We need the upper arm's main member: it joins shoulder fork to rotator in a prosthetic arm and houses the lift motor.

Distances are along the arm from the shoulder axis. The fork has a shoulder at 28 mm and a 31.96 mm spigot to 58 mm. The rotator's adapter has its shoulder at 142 mm and a like spigot back to 124 mm. Each carries two 4 mm key pins, above and below, at 34.5 and 137 mm, reaching 17.4 mm from the axis. M4 threads wait at both sides, at 34.5 and 133 mm.

The motor, 25.8 mm thick, ends at 115 mm; its lead's plug needs a 7 mm way out. Two board saddles at 70 and 110 mm locate by 2.5 mm dog points from below. They will be bored to your outside diameter, up to 38 mm.

Loads: 30 N m bending, 12 N m twist. Two a year.

Drawn 35 × 2 mm aluminium tube is nearly the finished part. It is sawn to 114 mm, and its 31 mm bore clears the motor. Only the ends are bored, to 32 mm, half a millimetre past each spigot.

The weakest full section is where the fork's spigot stops and the wall is 1.5 mm: 30,000 N mm / 1,268 mm³ = 24 MPa.

Twist goes through the key pins, not the screws. Slots 4.03 mm wide are open at the ends, so the tube slides on over the pins. About 1 mm of full pin bears on the wall: 364 N per pin, some 90 MPa.

Four 4.5 mm holes pass the M4 screws, and two 2.6 mm holes take the dog points. The 7 mm lead hole is at 119.5 mm, in the gap between motor and adapter spigot. Black anodising finishes it.

The part in CadQuery (millimetres):

```python
"""Upper arm tube. Z is the distance along the arm from the shoulder axis; +X points down."""

import cadquery as cq

ROTATOR_AT = 156                           # lift axis to the rotator's top face
LEAD_IN = 0.3

TUBE_D, TUBE_WALL, TUBE_START, TUBE_END = 35, 2, 28, ROTATOR_AT - 14
SPIGOT_END = 58
MOUNT_AT = 30
MOUNT_LENGTH = 9
TUBE_SCREWS = (MOUNT_AT + MOUNT_LENGTH / 2, TUBE_END - 9)
KEY_D = 4
KEY_SLOT = 4.03
TUBE_KEYS = (TUBE_SCREWS[0], TUBE_END - 5)
LEAD_HOLE_AT, LEAD_HOLE_ANGLE, LEAD_HOLE_D = 119.5, 300, 7      # a motor's plug passes
SADDLES = (70, 110)
SADDLE_DOG = (2.5, 1.2)
SEAT_D = 32
SEAT_ENDS = (SPIGOT_END + 0.5, TUBE_END - 18.5)

outside, inside, seat = TUBE_D / 2, TUBE_D / 2 - TUBE_WALL, SEAT_D / 2

# The tube with a bored seat and its lead-in at each end
arm = (
    cq.Workplane("XZ")
    .polyline([
        (outside, TUBE_START),
        (outside, TUBE_END),
        (seat + LEAD_IN, TUBE_END),
        (seat, TUBE_END - LEAD_IN),
        (seat, SEAT_ENDS[1]),
        (inside, SEAT_ENDS[1]),
        (inside, SEAT_ENDS[0]),
        (seat, SEAT_ENDS[0]),
        (seat, TUBE_START + LEAD_IN),
        (seat + LEAD_IN, TUBE_START),
    ])
    .close()
    .revolve(360, (0, 0), (0, 1))
)

# Key slots across both ends
for end, key, side in zip((TUBE_START, TUBE_END), TUBE_KEYS, (1, -1)):
    arm = arm.cut(
        cq.Workplane("XY", origin=(0, 0, end))
        .rect(2 * TUBE_D, KEY_SLOT)
        .extrude(key - end + side * (KEY_D / 2 + 0.4))
    )

# Screw holes through both walls
screws = cq.Workplane("XZ").pushPoints([(0, z) for z in TUBE_SCREWS]).circle(4.5 / 2).extrude(TUBE_D, both=True)

# Saddle dog holes, in the +X wall only
dogs = cq.Workplane("YZ").pushPoints([(0, z) for z in SADDLES]).circle((SADDLE_DOG[0] + 0.1) / 2).extrude(TUBE_D)

lead_hole = (
    cq.Workplane("YZ", origin=(0, 0, LEAD_HOLE_AT))
    .circle(LEAD_HOLE_D / 2)
    .extrude(TUBE_D)
    .rotate((0, 0, 0), (0, 0, 1), LEAD_HOLE_ANGLE)
)

result = arm.cut(screws).cut(dogs).cut(lead_hole)
```
